A serving robot's column needs a front skin between one tray and the next. Two are used per robot, 4,000 a year. z = 0 is the lower tray's underside, and y = 0 the front face of the column's metal spine, y positive to the rear.

- The trays fit round a column 135 mm wide, whose front is bowed to a 450 mm radius and lies at y −21. The lower tray's collar rises to z 26; the next tray starts at z 290.
- The rear skin meets this one at y 14.
- Spine: M4 threads at (±57, z 18).
- A sensor board, 102 × 18 mm with holes 45 mm apart, looks over the tray from z 54. Its three sensors, 45 mm apart and 1 mm high, need a dark pane 1 mm thick, 0.5 mm before them.
- The next tray's bracket passes through: ribs at x ±51, 5 wide at the top, 3.2 at the foot and 52.5 deep under z 290, with bosses 11 wide and 20 deep further out. A web joins the two ribs at the top, and has cross ribs that reach 8 under z 290.
- The panel must come off forward with that bracket in place.

Removal past the bracket shapes the upper end. It is notched to the bracket's whole silhouette: 12.4 mm wide where the bosses have to slip through, then 6 mm, narrowing to 4.8, for the ribs, down to 0.7 mm below them. Between the ribs it is cut down to z 281, 1 mm below the cross ribs. Once the trays are off, and the loose stiffening plate under the upper one, the panel can slide straight off to the front.

It is moulded in ABS with a 2.5 mm wall, and pulled the same way. At 4,000 a year a mould pays, and it can form the sensor's seats at no further work.

Only two screws hold it, at z 18, where the tray's collar hides them. The panel runs from z 8 to 298, so both its ends lie inside a tray's opening. The upper tray's edge hides that joint and keeps the top from being pulled forward.

Three windows, 10 × 5 mm, widen outward. Behind them is one flat seat for a single pane. Two bosses carry the board 2.5 mm behind that seat: 1 for the pane, 0.5 for the gap, 1 for the sensors.

The part in build123d (millimetres):

```python
"""Column panel. z = 0 is the lower tray's underside; the spine's front face lies at y = 146, so y here is the brief's y plus 146."""

import math
from build123d import *

X, Y, Z = Vector(1, 0, 0), Vector(0, 1, 0), Vector(0, 0, 1)
SIDES = (-1, 1)  # left and right
CLEAR = {3: 3.4, 4: 4.5, 5: 5.5, 6: 6.6}  # clearance holes, ISO 273 medium
PILOT_D = 2.3
BOSS_D = 6
SHORT_PILOT_L = 5.2  # under the sensor boards
DRAFT = 1
SEAM = 0.4
SCREW_BORE = 9.5
SENSOR_H = 1
PANE_GAP = 0.5
PANE_T = 1
TRAY_PITCH = 290
ARM_RIB_X = 51
ARM_RIB_T = 5
ARM_RIB_EDGE = [(-200, -8), (-130, -29, 60), (125, -52.5), (143, -52.5)]
ARM_BOSS_D = 11
ARM_BOSS_H = 20
COLUMN_HALF, COLUMN_FRONT, COLUMN_BOW, COLUMN_WALL = 67.5, 125, 450, 2.5
COLUMN_SEAM, COLUMN_BACK, COLUMN_FRONT_R, COLUMN_BACK_R = 160, 208, 7, 14
PANEL_FOOT = 8
PANEL_SCREW_Z = 18
PANEL_SEAT_Y = 132
PANEL_SCREW_X = 57
WINDOW_W, WINDOW_H, WINDOW_PITCH, WINDOW_Z = 10, 5, 45, 54
STRIP_Y, STRIP_L, STRIP_W, STRIP_R, SHELF_SCREW_X = 129.5, 104, 12, 2, 22.5
SHELF_BOARD_Y = STRIP_Y + PANE_T + PANE_GAP + SENSOR_H
SPINE_Y0 = 146


def tan(degrees):
    return math.tan(math.radians(degrees))


def rounded(points, closed=True):
    """Lines through corners (x, y), with an arc at each corner (x, y, radius)."""
    spots, corners = [Vector(p[0], p[1]) for p in points], []
    for k, (p, here) in enumerate(zip(points, spots)):
        if len(p) < 3:
            corners.append((here, None, here))
            continue
        back, on = (spots[k - 1] - here).normalized(), (spots[(k + 1) % len(spots)] - here).normalized()
        half = math.radians(back.get_angle(on)) / 2
        reach = p[2] / math.tan(half)
        corners.append((here + back * reach, here + (back + on).normalized() * (p[2] / math.sin(half) - p[2]), here + on * reach))
    edges = []
    for k, (start, middle, end) in enumerate(corners):
        following = corners[(k + 1) % len(corners)][0]
        if middle is not None:
            edges.append(Edge.make_three_point_arc(start, middle, end))
        if (closed or k < len(corners) - 1) and (following - end).length > 1e-6:
            edges.append(Edge.make_line(end, following))
    return edges


def shape(points, plane=Plane.XY):
    """A face with these corners, which looks along the plane's normal."""
    face = Face(Wire(rounded(points)))
    return plane * (face if face.normal_at().Z > 0 else -face)


def both_sides(points):
    """The corners of a right half, and then those of its mirror image."""
    return [*points, *((-p[0], *p[1:]) for p in reversed(points))]


def box_corners(x0, x1, y0, y1, r=0):
    return [(x, y, r) if r else (x, y) for x, y in ((x0, y0), (x1, y0), (x1, y1), (x0, y1))]


def facing(at, way):
    """A plane at that point, which looks that way; its x is the product's, where it can be."""
    return Plane(at, x_dir=Y if abs(Vector(way).X) > 0.9 else X, z_dir=way)


def prism(face, length, draft=0):
    way = face.normal_at() * length
    return Solid.extrude_taper(face, way, draft) if draft else Solid.extrude(face, way)


def pad(at, way, w, h, r, length, draft=0):
    """A block with round corners, which narrows by its draft as it runs that way."""
    return prism(shape(box_corners(-w / 2, w / 2, -h / 2, h / 2, r), facing(at, way)), length, draft)


def peg(at, way, d, length, draft=0):
    """A round boss or hole, which narrows by its draft as it runs that way."""
    if draft:
        return Solid.make_cone(d / 2, d / 2 - length * tan(draft), length, facing(at, way))
    return Solid.make_cylinder(d / 2, length, facing(at, way))


def across(points, half=300, x=0):
    """A side view, with corners (y, z), drawn out across the product."""
    return prism(shape(points, Plane.YZ.offset(x - half)), 2 * half)


def column_section(side, depth, z=0, past=0.0):
    """The front (-1) or back (1) of the column's section, that deep under its skin; it runs past the seam."""
    apex, corner = (COLUMN_FRONT, COLUMN_FRONT_R) if side < 0 else (COLUMN_BACK, COLUMN_BACK_R)
    half = COLUMN_HALF - depth
    with BuildSketch() as face:
        add(shape(both_sides([(half + past * tan(1.5), COLUMN_SEAM - side * past), (half - 60 * tan(1.5), COLUMN_SEAM + side * 60)])))
        with Locations((0, apex - side * COLUMN_BOW)):
            Circle(COLUMN_BOW - depth, mode=Mode.INTERSECT)
        fillet([v for v in face.vertices() if abs(v.Y - COLUMN_SEAM) > past + 1], corner - depth)
    return Pos(0, 0, z) * face.face()


def column_body(side, depth, z0, z1, past=0.0):
    return Solid.extrude(column_section(side, depth, z0, past), Z * (z1 - z0))


def column_shell(side, z0, z1):
    with BuildPart() as shell:
        add(column_body(side, 0, z0, z1, -SEAM / 2))
        add(column_body(side, COLUMN_WALL, z0 - 1, z1 + 1, 1), mode=Mode.SUBTRACT)
    return shell.part


def under_skin(tools, side=-1):
    """Bosses, cut off inside the column's wall."""
    return [tool & column_body(side, 1, -100, 1300, 5) for tool in tools]


def panel_bores(heights):
    bores = [peg((s * PANEL_SCREW_X, PANEL_SEAT_Y, z), -Y, SCREW_BORE, 10, -DRAFT) for s in SIDES for z in heights]
    return bores + [peg((s * PANEL_SCREW_X, SPINE_Y0, z), -Y, CLEAR[4], 16, -0.6) for s in SIDES for z in heights]


def windows(wall):
    """The three windows of a panel, or the collars that lead them in to the strip."""
    return [pad((k * WINDOW_PITCH, STRIP_Y, WINDOW_Z), -Y, WINDOW_W + 2 * wall, WINDOW_H + 2 * wall, WINDOW_H / 2 + wall, 10, -DRAFT) for k in (-1, 0, 1)]


def past_panel(z, way):
    """All that lies below (-1) or above (1) a panel's end, which has draft."""
    return across([(COLUMN_FRONT - 5, z + 20 * way), (COLUMN_SEAM, z + 20 * way), (COLUMN_SEAM, z - 0.05 * way), (COLUMN_FRONT - 5, z - 0.5 * way)])


def face_panel(top, heights):
    """A front panel of the column, from the lower edge of its tray: three windows, and bosses for its screws and its sensor board."""
    with BuildPart() as panel:
        add(column_shell(-1, PANEL_FOOT, top))
        add(past_panel(PANEL_FOOT, -1), mode=Mode.SUBTRACT)
        for z in heights:
            for s in SIDES:
                add(under_skin([peg((s * PANEL_SCREW_X, PANEL_SEAT_Y + 2, z), -Y, SCREW_BORE + 3.5, 12, -DRAFT)]))
                add(peg((s * PANEL_SCREW_X, SPINE_Y0, z), -Y, 8, SPINE_Y0 - PANEL_SEAT_Y - 1, -0.6))
        add(under_skin(windows(1.4)))  # collars, and the strip's flat seat
        add(pad((0, STRIP_Y, WINDOW_Z), Y, STRIP_L + 1, STRIP_W + 1, STRIP_R, 3, -DRAFT), mode=Mode.SUBTRACT)
        add(under_skin([peg((s * SHELF_SCREW_X, SHELF_BOARD_Y, WINDOW_Z), -Y, BOSS_D, 12, -DRAFT) for s in SIDES]))
        add([peg((s * SHELF_SCREW_X, SHELF_BOARD_Y, WINDOW_Z), -Y, PILOT_D, SHORT_PILOT_L) for s in SIDES], mode=Mode.SUBTRACT)
        for bore in panel_bores(heights):
            add(bore, mode=Mode.SUBTRACT)
        add(windows(0), mode=Mode.SUBTRACT)
    return panel.part


top = TRAY_PITCH + PANEL_FOOT
with BuildPart() as panel:
    add(face_panel(top, [PANEL_SCREW_Z]))
    add(past_panel(top, 1), mode=Mode.SUBTRACT)
    wide, narrow, boss, rib = ARM_BOSS_D / 2 + 0.7, ARM_RIB_T / 2 + 0.5, -ARM_BOSS_H - 1, ARM_RIB_EDGE[-1][1] - 0.7
    way = [(wide, 20), (wide, boss, 2), (narrow, boss), (narrow - 0.6, rib, 1), (0.6 - narrow, rib, 1), (-narrow, boss), (-wide, boss, 2), (-wide, -9, 2)]
    add(prism(shape(both_sides([(ARM_RIB_X + x, TRAY_PITCH + z, *r) for x, z, *r in way]), facing((0, SPINE_Y0, 0), -Y)), 30), mode=Mode.SUBTRACT)  # the tray's bracket passes here

result = panel.part
```
